A robot's elbow must stop softly if its control fails. The outer arm then brings 47 J, from either side.

Angles count from the line that runs from the elbow axis toward the shoulder, radii from the axis.
- On the inner arm stands an anvil: ±5°, radii 50 to 93 mm, 10 mm high.
- Under the outer arm hangs a lug: 10° wide, same radii, 1.5 mm clear of the inner arm's top. The outer arm's underside turns 12 mm above that top.
- The elbow works to ±150°. The lug should first touch your part at ±153°.
- A reducer ring of 45 mm radius turns inside.
- The inner arm's top is flat out to 74 mm, then falls away by 1.4 mm at 98 mm.

Oil mist is possible. We need 100 a year.

At 153° the lug's flank stands 180 - 153 - 5 = 22° from the datum line, so rubber fills the space from 5° to 22° on each side of the anvil.

I use urethane sheet of 95 Shore A, which resists oil, cut by water jet, so no mould is needed. It is 8 mm thick, level with the anvil and 2 mm clear of both arms. The lug meets 39 x 8 mm of it, 312 mm², and each half is 21.8 mm long at mid-radius. With a stiffness of 60 MPa it takes the 47 J at √(2 x 60 x 47,000 / (312 x 21.8)) = 29 MPa, against the 30 this urethane stands: little margin, so a test must confirm it. The lug has then gone 8.2°, or 10.5 mm at mid-radius, and pushes with some 9 kN.

This sum lets the rubber swell freely, so it needs room. A 10 mm sheet that lies on the inner arm and starts at 50 mm radius, like the lug, has too little: squeezed from 17° to 9°, it would grow to 13.7 mm high, where the outer arm leaves 12, and by 8 mm toward the reducer ring, 5 mm away. It would press on both and stiffen, and might pass 30 MPa. So mine is thinner, stands clear of the inner arm too and starts at 54 mm. Squeezed from 17° to 8.8°, it grows to 11.1 mm high, and by 7.5 mm toward the ring, which is 9 mm away.

The sum spreads the swelling evenly. In truth the glue and the lug hold the rubber's ends, so its middle swells more and may still touch the arms or the reducer ring, which would raise the stress, perhaps past 30 MPa. Until a test at the full 47 J, with nobody in the arm's reach, has shown that the stop holds, the robot must not go into use. A lower speed set in the control is no way round this: when the control fails, the motor can still run up to full speed.

A 4.4 mm strap behind the anvil, outside the lug's path, joins both halves. One piece then drops over the anvil, which locates it, on to 2 mm slips laid on the flat of the inner arm. It is glued to the anvil alone, and the slips are drawn out once the glue has set, so that the rubber can swell downward too.

The model, in build123d:

```python
"""Elbow stop buffer."""

import math
from build123d import *

ELBOW_RANGE = 150
OVERTRAVEL = 3
ELBOW_LUG = ((50, 93), 5)
ELBOW_BUFFER_Z = (2, 10)  # over the inner arm's top: room to swell below, and level with the anvil
ELBOW_BUFFER_INNER = 54  # radius; leaves room to swell toward the reducer ring
ELBOW_STRAP = (98, 8)  # radius and half angle of its corners
ADD, CUT, COMMON = Mode.ADD, Mode.SUBTRACT, Mode.INTERSECT
STANDING = (Align.CENTER, Align.CENTER, Align.MIN)


def polar(r, angle, centre=(0, 0)):
    return centre[0] + r * math.cos(math.radians(angle)), centre[1] + r * math.sin(math.radians(angle))


def disc(d, z0, z1, at=((0, 0),), mode=ADD, on=Plane.XY):
    with Locations(*[on.location * Pos(x, y, z0) for x, y in at]):
        Cylinder(d / 2, z1 - z0, align=STANDING, mode=mode)


def prism(points, z0, z1, on=Plane.XY, mode=ADD, rounds=()):
    """An outline drawn through from z0 to z1; rounds: (corner, radius)."""
    with BuildSketch(on.offset(z0)) as plan:
        Polygon(*points, align=None)
        for corner, r in rounds:
            fillet(plan.vertices().sort_by_distance(corner)[0], r)
    extrude(plan.sketch, amount=z1 - z0, dir=on.z_dir, mode=mode)


lug = ELBOW_LUG
swing = ELBOW_RANGE
low, high = ELBOW_BUFFER_Z
reach, side = ELBOW_STRAP

(_, outer), half = lug
end = 180 - swing - OVERTRAVEL - half
with BuildPart() as buffer:
    disc(2 * outer, low, high)
    prism([(0, 0), polar(2 * outer, -end), polar(2 * outer, end)], low, high, mode=COMMON)
    prism([(0, 0), polar(reach, -side), polar(reach, side)], low, high)  # the strap, once the anvil's room is cut
    prism([(0, 0), polar(outer, -half), polar(outer, half)], low, high, mode=CUT)
    disc(2 * ELBOW_BUFFER_INNER, low, high, mode=CUT)

result = buffer.part
```
